In a fire nozzle, a 76 mm baffle stands in the mouth and spreads the water into a ring. Please design the rod that holds it from behind, on the centre line.

Datum is the front face of a three-vaned carrier, 15 mm thick, with a 12 mm bore; behind it there is room for 14 mm of rod and a nut. The baffle has a 16.05 mm socket, 20 mm deep, whose floor lies 166.4 mm ahead of the datum. A 9 mm hole leads on from there to the front. Between rod and socket floor goes a shim, 1 mm thick as a rule, by which we set the flow at the test.

Water at up to 10 bar pushes the baffle forwards, so allow for the pressure on its whole area. The rod stands in a 64 mm bore carrying 40 L/s and shouldn't choke it. We need 60 a year.

Ten bar on a 76 mm disc is 1 N/mm² × 4,540 mm² = 4.5 kN, and the rod carries it in tension. Its weakest section is the M10 thread behind the carrier: 4,540 / 58 = 78 MPa, well under what 304 bears.

The main length is 16 mm in diameter, which fits the baffle's socket. It blocks 201 of the bore's 3,217 mm², about 6%. I start from ground 304 bar of that size, so this length needs no turning.

At the rear an 11.97 mm shank fits the carrier's 12 mm bore, and the shoulder in front of it seats on the carrier's face. Shank and socket together keep the baffle central, which an even ring of water needs. From shoulder to front end it is 165.4 mm, leaving exactly the shim's 1 mm. An M8 thread in the front end takes a screw through the baffle, so the shim can be changed from outside.

CAD program (CadQuery, mm):

```python
"""Baffle stem. z points forwards; the datum, the front face of the carrier (SPIDER below), is at z = 151.6."""

import cadquery as cq

PITCH = {3: 0.5, 4: 0.7, 5: 0.8, 6: 1, 8: 1.25, 10: 1.5, 12: 1.75, 16: 2}
ELBOW_END = 135
SPIDER_T = 15
SPIDER_Z = ELBOW_END + 1.6
STEM_SEAT = 12
BAFFLE_SEAT, BAFFLE_SHIM = 318, (14, 8, 1)  # DIN 988, picked at the flow test: each 0.1 is 0.6 L/s
STEM_TOP = BAFFLE_SEAT - BAFFLE_SHIM[2]


def turned(profile):
    """Revolves a half section, given as (diameter, z), about Z."""
    return (
        cq.Workplane("XZ")
        .polyline([(d / 2, z) for d, z in profile])
        .close()
        .revolve(360, (0, 0), (0, 1))
    )


def tap(wp, d, depth):
    """Blind tapped holes, drilled three pitches deeper than their thread."""
    return wp.cboreHole(round(d - PITCH[d], 1), d, depth, depth + 3 * PITCH[d])


seat, shank = SPIDER_Z + SPIDER_T, STEM_SEAT - 0.03
part = turned([(0, SPIDER_Z - 14), (8, SPIDER_Z - 14), (10, SPIDER_Z - 13), (10, SPIDER_Z + 4), (shank, SPIDER_Z + 5), (shank, seat), (16, seat),
               (16, STEM_TOP - 1), (14, STEM_TOP), (0, STEM_TOP)])
part = tap(part.faces(">Z").workplane(origin=(0, 0, STEM_TOP)), 8, 20)

result = part
```
